A motor's rotor is balanced in two planes, one at each end of its magnet core, and each plane needs a ring that can take correction weights.
- Needed: 40,000 a year, two to a rotor.
- Shaft seat: 36.00 mm, steel. The ring must stay tight up to 120 °C, at 3,000 rpm, without a key.
- The front ring fills the 4 mm between a 40 mm shaft collar and the core. The rear ring lies against the core's other end.
- Core: 64 mm outside, with magnets on it to 72 mm. The ring touches their ends and must not short their field.
- Fixed coil insulation surrounds it at 74.4 mm diameter.
- Correction: at least 30 g mm in any plane, in steps round the ring.

Steel would be cheaper, but it would lead the magnets' field round their ends, so the ring is brass. C360 turns and drills fast, and the piece is a plain ring parted from tube.

It is 4 mm thick to fill the gap at the collar. The outside is 68 mm, which covers the inner half of the magnets' ends and leaves more than 3 mm to the fixed insulation.

The bore is 35.93, so 0.07 tight on the shaft. Brass outgrows steel by about 0.0003 mm/K at this diameter, and 100 K of heating takes 0.03, so it still grips.

Eight 5 mm holes on a 54 mm circle take the weights. A brass plug in one weighs 0.67 g and corrects 18 g mm. Three neighbouring plugs give about 43, which covers the 30 asked for. The rims of bore and outside are chamfered by 0.5, which helps the ring onto its seat.

The model, in build123d:

```python
"""Balance ring."""

from build123d import *

LEAD_IN = 0.5
POLES = 8
BALANCE_D, BALANCE_T, BALANCE_PRESS, BALANCE_CIRCLE, BALANCE_HOLE = 68, 4, 0.07, 54, 5
CORE_SEAT_D = 36
BASE = (Align.CENTER, Align.CENTER, Align.MIN)
CUT = Mode.SUBTRACT


def sleeve(bore, outside, length, edge=0):
    with BuildPart() as ring:
        with BuildSketch():
            Circle(outside / 2)
            Circle(bore / 2, mode=CUT)
        extrude(amount=length)
        if edge:
            chamfer(ring.edges().filter_by(GeomType.CIRCLE), edge)
    return ring.part


with BuildPart() as ring:
    add(sleeve(CORE_SEAT_D - BALANCE_PRESS, BALANCE_D, BALANCE_T, LEAD_IN))
    with PolarLocations(BALANCE_CIRCLE / 2, POLES):
        Cylinder(BALANCE_HOLE / 2, BALANCE_T, align=BASE, mode=CUT)

result = ring.part
```
